An X-ray detector has a sprung collision guard. Its four seats and switches need a base on the panel's back, two to each side.

Measure from the panel's centre line. The panel's back is flat and 344 mm square. Along a line 88 mm off centre, two M6 panel screws come down through 14 mm spacers at x = −95 and +70. Guard posts with a 22 mm foot stand at x = ±140, each pulled down by an M4 screw from above. Switches with an M8 stud, 6 mm long, stand at x = ±118.

A switch opens when the guard lifts by 0.3 mm, so the base must hardly bend. At full stroke each post pulls away from the panel with 24 N. Indoors, covered. 240 a year.

The panel screws already clamp something to the panel's back, so a flat bar under their spacers needs no fixings of its own. It is aluminium flat bar, 25 x 6 mm, sawn to 310 mm, drilled and tapped in a jig, and anodised.

The width leaves 1.5 mm on either side of the post's foot, and the ends stand 4 mm past it. Two 6.6 mm holes pass the panel screws. The M4 and M8 threads go right through the 6 mm, which is also the length of the switch's stud.

The far post pulls 70 mm from the nearest panel screw. There the bar lifts by 24 × 70³ / (3 × 69,000 × 450) = 0.09 mm, well under the switch's 0.3. At 4 mm thick it would be 0.3 mm.

The model, in OpenSCAD:

```openscad
// Guard bar. x and y count from the panel's centre line; the panel's back lies at z = 372, and the bar on it.

$fn = 96;
eps = 0.5;

CLEARANCE = 6.6;  // ISO 273 medium, M6

GUARD_PLATE_T = 6;
GUARD_SWITCH_IN = 22;
GUARD_SWITCH_M = 8;
POST_SCREW_M = 4;

PANEL_Z = [329, 372];
PANEL_SCREW_Y = 88;
PANEL_SCREW_X = [-95, 70];
GUARD_BAR = [310, 25];
BEZEL_POST_X = 140;
BEZEL_SWITCH_X = BEZEL_POST_X - GUARD_SWITCH_IN;

// Holes right through the bar, on its centre line.
module bore(xs, d) {
    for (x = xs)
        translate([x, PANEL_SCREW_Y, PANEL_Z[1] - eps])
            cylinder(d = d, h = GUARD_PLATE_T + 2 * eps);
}

difference() {
    translate([-GUARD_BAR[0] / 2, PANEL_SCREW_Y - GUARD_BAR[1] / 2, PANEL_Z[1]])
        cube([GUARD_BAR[0], GUARD_BAR[1], GUARD_PLATE_T]);

    // Panel screws
    bore(PANEL_SCREW_X, CLEARANCE);

    // Threads of the bezel switches and the bezel post screws
    bore([-BEZEL_SWITCH_X, BEZEL_SWITCH_X], GUARD_SWITCH_M);
    bore([-BEZEL_POST_X, BEZEL_POST_X], POST_SCREW_M);
}
```
